Design the pin on which a ballast-release lever turns. The crew should be able to take it out on deck with simple tools.

- Two stainless jaws, each 5 thick and 12 apart, have 8.0 mm reamed holes in line. They are bolted to a bare aluminium frame that carries a zinc anode.
- Between them a plastic-bushed lever runs on the pin, bush bore about 8.2.
- Load: 260 N across the pin, between the jaws.
- The pin is kept by a standard retaining clip for a 7 mm groove, 0.9 thick and 14 across.
- At least 15 mm is free beyond each jaw, and on deck 200 mm below the lower one, where the pin goes in.
- Long spells in sea water. Salt and silt must not jam it.
- Six pins a year.

A headed pin with one clip comes out with a screwdriver. I turn it from 316, in one piece with its head. In still sea water 316 corrodes in crevices such as the jaws' holes. What guards it here is the frame's zinc, as long as pin, jaws and frame touch metal to metal. The crew should look for pits whenever the pin is out, and renew the zinc before it is used up.

The shank is 7.8, so it slides in the 8.0 holes with 0.2 to spare. Silt grains run to 0.06: a close 7.96 shank would leave them 0.02 a side, and silt and dried salt could jam the pin in the jaws. The 7.8 shank leaves 0.1 a side for grains to pass and for a fresh-water rinse to reach the salt. The head is 14 across and 3 thick. From head to groove is 22.8: the jaws measure 5 + 12 + 5 = 22 over all, and the extra 0.8 lets the pin float endways, so that the clip never clamps the jaws together. The groove is 7 in diameter and 1.1 wide for the 0.9 clip. Its shoulder is 0.4 high, against 0.5 on an 8 mm shaft, the smallest for which this clip is listed; that is enough, as the clip carries only the pin's own weight. The pin ends 9 mm past the groove's near edge, with a 1 mm chamfer to find the second hole.

For bending I take 260 N midway between the jaws' centres, 17 apart: 1.1 N m on a section modulus of 46.6 mm³, or 24 MPa. The diameter is set by handling and wear, not strength.

CAD program (CadQuery, mm):

```python
"""Pivot pin. Its head lies under z = 0."""

import cadquery as cq

CLEVIS_GAP = 12
JAW_T = 5
PIN_D, PIN_PLAY, PIN_HEAD, PIN_FLOAT, PIN_TIP, PIN_GROOVE = 8, 0.2, (14, 3), 0.8, 9, (7, 1.1)  # the play lets silt grains pass
PIN_GRIP = CLEVIS_GAP + 2 * JAW_T + PIN_FLOAT

r, head, grip = (PIN_D - PIN_PLAY) / 2, PIN_HEAD[0] / 2, PIN_GRIP
end = grip + PIN_TIP

pin = (
    cq.Workplane("XY")
    .circle(head)
    .extrude(-PIN_HEAD[1])
    .union(cq.Workplane("XY").circle(r).extrude(end).faces(">Z").chamfer(1))
)
groove = (
    cq.Workplane("XY", origin=(0, 0, grip))
    .circle(PIN_D)
    .circle(PIN_GROOVE[0] / 2)
    .extrude(PIN_GROOVE[1])
)

result = pin.cut(groove)
```
